A screwdriver bit must stay in its folding holder when shaken, yet come out with a finger pull of no more than 15 N. Design the spring that catches it.

Datum: the holder's pivot, x along the tool. The spring anchors in a round pocket, 2.9 mm across, centred at (3.5, -4.8) and open on one face of the holder; it leaves the pocket on the side away from the bit, through a slot whose outer side backs it as far as x 5. It then has free room between the holder's edge, at y -5.5 to -6.1, and y -8. An opening at x 18 leads through the edge to the bit.

The bit is 3 mm thick. Its side has a notch 0.5 mm deep with ends sloping at 32°; the floor starts at x 18.2, at y -3.7. The spring is fitted without tools or fasteners and works each time the bit is reversed. It sees sweat and grit. 500,000 a year.

A single bent strip can be anchor, arm and catch at once. It is 0.6 mm thick and as wide as the bit, 3 mm.

One end curls through 270° into an eye 3 mm across. That is 0.1 mm more than the pocket, so the eye is squeezed as it goes in and holds itself. The squeeze strains its surface by 0.3 x (1/1.15 - 1/1.2) = 1.1%, past the steel's yield at about 0.6%: the eye takes a small set once, and grips by what springs back.

Fingers can't squeeze it so far. Just to reach yield, at some 1,200 MPa, the strip needs 0.18 x 1,200 = 216 N mm, or 216 / 1.2 = 180 N across the eye. As drawn, the spring has to be pressed in, and misses the need to be fitted without tools. The eye must be curled to 2.8 mm across, so that it slips into the pocket, and be held there by a drop of retaining adhesive: it faces about 20 mm² of the pocket's wall, where even 5 MPa holds 100 N. The arm runs 14.85 mm along the outside of the holder, and a 3.35 mm leg turns in to the notch's floor.

To let the bit go, the leg must lift 0.5 mm. The slot backs the arm as far as x 5, so 13.2 mm of it bends. The arm's stiffness is 3 x 200,000 x 0.054 / 13.2³ = 14 N/mm, so this takes about 7 N. On the notch's sloping end, with friction of 0.15 to 0.2, that is a pull of 6 to 7 N at most, well under 15 N. The arm's stress is 7 x 13.2 / 0.18 = 510 MPa.

420 stainless at 46 HRC stays elastic at that. The strip is stamped and bent soft, round 0.9 mm inside radii, then hardened.

The part in FreeCAD (millimetres):

```python
"""Large bit spring.

The origin lies on the arm's middle line, below the eye's centre and midway
across the strip's width; x runs along the arm and y toward the bit. On the
holder the origin sits at (3.4, -6), and x is turned 4 degrees away from the bit.
"""

import math

import FreeCAD as App
import Part
from FreeCAD import Vector

BIT_T = 3
CATCH_T = 0.6
CATCH_L = 14.85
CATCH_LEG = 3.35
CATCH_R = 0.9
CATCH_CURL = 270

radius = CATCH_R + CATCH_T / 2
outer_r = CATCH_R + CATCH_T
half_t = CATCH_T / 2


def curl_point(r, angle):
    """A point on the curl, at an angle in degrees about its centre."""
    a = math.radians(angle)
    return Vector(r * math.cos(a), radius + r * math.sin(a), 0)


def bend_mid(r):
    """The middle of the bend between strip and leg, at radius r."""
    a = math.radians(-45)
    return Vector(CATCH_L - radius + r * math.cos(a), radius + r * math.sin(a), 0)


curl_end = 270 - CATCH_CURL
curl_mid = 270 - CATCH_CURL / 2

# outer side: curl, strip, bend and leg
outer_curl_end = curl_point(outer_r, curl_end)
outer_strip_start = Vector(0, -half_t, 0)
outer_strip_end = Vector(CATCH_L - radius, -half_t, 0)
outer_leg_start = Vector(CATCH_L + half_t, radius, 0)
outer_leg_end = Vector(CATCH_L + half_t, CATCH_LEG, 0)

# inner side, back to the end of the curl
inner_leg_end = Vector(CATCH_L - half_t, CATCH_LEG, 0)
inner_leg_start = Vector(CATCH_L - half_t, radius, 0)
inner_strip_end = Vector(CATCH_L - radius, half_t, 0)
inner_strip_start = Vector(0, half_t, 0)
inner_curl_end = curl_point(CATCH_R, curl_end)

outline = [
    Part.Arc(outer_curl_end, curl_point(outer_r, curl_mid), outer_strip_start),
    Part.LineSegment(outer_strip_start, outer_strip_end),
    Part.Arc(outer_strip_end, bend_mid(outer_r), outer_leg_start),
    Part.LineSegment(outer_leg_start, outer_leg_end),
    Part.LineSegment(outer_leg_end, inner_leg_end),
    Part.LineSegment(inner_leg_end, inner_leg_start),
    Part.Arc(inner_leg_start, bend_mid(CATCH_R), inner_strip_end),
    Part.LineSegment(inner_strip_end, inner_strip_start),
    Part.Arc(inner_strip_start, curl_point(CATCH_R, curl_mid), inner_curl_end),
    Part.LineSegment(inner_curl_end, outer_curl_end),
]

profile = Part.Face(Part.Wire([curve.toShape() for curve in outline]))
result = profile.extrude(Vector(0, 0, BIT_T)).translated(Vector(0, 0, -BIT_T / 2))
Part.show(result)
```
